- Job: the fixed stop for the swivel axis of a small welding robot. Rubber buffers on the turning shoulder run against it from either side.
- Datum: the midpoint between two M6 threads, 12 mm apart on a level line and cut right through 12.7 of iron, in a flat on the front of an iron drum. The flat is 24 wide at the datum, where the drum curves away from it, and starts 9 below the datum.
- The drum's rim is 7.5 above the datum. Over the rim, the shoulder's round skirt turns 1 mm behind the plane of the flat.
- Buffers: 16 across, centred 14.5 above the datum and 7.5 in front of the flat. They must meet upright faces 16 either side of the middle.
- The shoulder's tail sweeps over at 23 above the datum.
- Load: 229 N m of drive torque at 99.5 mm radius, 2.3 kN sideways, from either side.
- Welding shop air. 300 a year.

The block has to stand above the drum's rim and take 2.3 kN sideways on two screws. I mill it from C45, 11 thick, then tumble and blacken it. A flat profile with two holes needs no tooling of its own.

The head is 32 wide, so each side face lies where its buffer arrives, and its top is 19 above the screws, 4 under the sweeping tail. The foot narrows to 26, with hollow corners of 4 mm radius leading into the head.

The push acts 14.5 above the screws: 2.3 × 14.5 = 33 N m. Across 12 mm that is 2.8 kN up or down on each screw, and with half the side load about 3.0 kN. If the joint slips, an M6 thread's stress area of 20 mm² sees 150 MPa in shear, which a high-strength screw carries.

The counterbores are 6.5 deep. They hide the heads and leave 4.5 of steel beneath them.

The part in build123d (millimetres):

```python
"""Stop block.

The origin lies on the swivel axis, and the brief's datum at x = -92, y = 0, z = 83. The front faces -x, and z points up.
"""

import math
from typing import NamedTuple
from build123d import *

NEAR, FAR = -1, 1
SIDES = (NEAR, FAR)
STOCK = 2
LEAD_IN = 0.5
PITCH = {3: 0.5, 4: 0.7, 5: 0.8, 6: 1, 8: 1.25, 10: 1.5}
CLEARANCE = {3: 3.4, 4: 4.5, 5: 5.5, 6: 6.6, 8: 9}
COUNTERBORE = {3: 6.5, 4: 8, 5: 9.5, 6: 11}
STOP_X, STOP_T, STOP_HALF, STOP_SEAT, STOP_SCREW_Y, STOP_SCREW_Z = -92, 11, 16, 4.5, 6, 83
X = Vector(1, 0, 0)
Y = Vector(0, 1, 0)
END_VIEW = Plane.YZ  # sketch (y, z)


def polar(r, angle):
    return r * math.cos(math.radians(angle)), r * math.sin(math.radians(angle))


def outline(circles, grow=0):
    """The face inside a band laid anticlockwise round circles (u, v, r); a negative r is a hollow corner."""
    circles = [(Vector(u, v), r + grow) for u, v, r in circles]
    normals = []
    for (a, ra), (b, rb) in zip(circles, circles[1:] + circles[:1]):
        normals.append(math.degrees(math.atan2((b - a).Y, (b - a).X) - math.acos((ra - rb) / (b - a).length)))
    edges = []
    for k, (centre, r) in enumerate(circles):
        come, go = normals[k - 1], normals[k]
        turn = (go - come) % 360 if r >= 0 else -((come - go) % 360)
        if r:
            edges.append(Edge.make_three_point_arc(*(centre + Vector(*polar(r, come + turn * t)) for t in (0, 0.5, 1))))
        after, r_after = circles[(k + 1) % len(circles)]
        edges.append(Edge.make_line(centre + Vector(*polar(r, go)), after + Vector(*polar(r_after, go))))
    return Face(Wire(edges))


def polygon(points):
    return Face(Wire.make_polygon(points))


def at_x(x, face):
    return END_VIEW.offset(x) * face


def along_x(face, x0, x1, mode=Mode.ADD):
    extrude(at_x(x0, face), x1 - x0, dir=X, mode=mode)


def place(at, out, across=None):
    """A frame at a point, with its z pointing out of the work."""
    out = Vector(out)
    return Plane(at, x_dir=across or (Y if abs(out.X) > 0.9 else X - out * out.X), z_dir=out).location


def shifted(points, by):
    return [Vector(p) + by for p in points]


class Cut(NamedTuple):
    """One machined feature, repeated at points; for a pocket, groove or face, "at" holds its outlines.

    drill, tap, ream: as named. sink: a flat-bottomed counterbore. csk: a 90 degree countersink. bore: a seat with a lead-in.
    lead: the other mouth of a seat that is bored right through. line: a register, bored in line with a seat, that the next set-up is taken from.
    back: a spot face behind a bore, cut through it. groove: a ring, one cutter wide.
    pocket: milled depth below its outline. face: all stock over its outline is taken off. tick: a mark of a scale.
    """

    kind: str
    size: float
    depth: float
    at: list
    out: Vector


def cutter(kind, d, depth):
    """The room that a round cut leaves, with its mouth at z = 0."""
    r, over = d / 2, STOCK * (kind != "back")
    if kind == "tap":
        core = (d - PITCH[d]) / 2
        wall = [(r, over), (r, -depth), (core, -depth), (core, -depth - 2 * PITCH[d]), (0, -depth - 2 * PITCH[d] - 0.6 * core)]
    elif kind in ("bore", "lead", "ream"):
        pilot = [(r - 0.06, -depth), (r - 0.06, -depth - 1), (0, -depth - 1 - 0.6 * (r - 0.1))]
        wall = [(r + LEAD_IN, 0), (r, -LEAD_IN), (r, -depth), *(pilot if kind == "ream" else [(0, -depth)])]
        over = 0
    elif kind == "csk":
        wall = [(r, over), (r, 0), (0, -r)]
    elif kind == "drill":
        wall = [(r, over), (r, -depth), (0, -depth - 0.6 * r)]
    else:
        wall = [(r, over), (r, -depth), (0, -depth)]
    return Solid.revolve(polygon([(r, 0, z) for r, z in [(0, over), *wall]]), 360, Axis.Z)


def machine(cuts):
    """Takes the cuts out of the part that is being built."""
    for cut in cuts:
        if cut.kind == "face":
            rooms = [Solid.extrude(face, cut.out * cut.depth) for face in cut.at]
        elif cut.kind in ("pocket", "groove"):
            rooms = [Solid.extrude(Pos(cut.out * 2 * STOCK) * face, -cut.out * (cut.depth + 2 * STOCK)) for face in cut.at]
        else:
            room = cutter(cut.kind, cut.size, cut.depth)
            rooms = [place(at, cut.out) * room for at in cut.at]
        add(rooms, mode=Mode.SUBTRACT)


def counterbored(size, sunk, through, at, out):
    return [Cut("sink", COUNTERBORE[size], sunk, at, out), Cut("drill", CLEARANCE[size], through, at, out)]


STOP_HOLES = [Vector(STOP_X, s * STOP_SCREW_Y, STOP_SCREW_Z) for s in SIDES]
STOP_BLOCK = [(-7, 81, 6), (7, 81, 6), (17, 87, -4), (STOP_HALF - 2, 94, 2), (STOP_HALF - 2, 100, 2), (2 - STOP_HALF, 100, 2), (2 - STOP_HALF, 94, 2), (-17, 87, -4)]
STOP_BLOCK_CUTS = counterbored(6, STOP_T - STOP_SEAT, STOP_T + 1, shifted(STOP_HOLES, -X * STOP_T), -X)

with BuildPart() as block:
    along_x(outline(STOP_BLOCK), STOP_X - STOP_T, STOP_X)
    machine(STOP_BLOCK_CUTS)

result = block.part
```
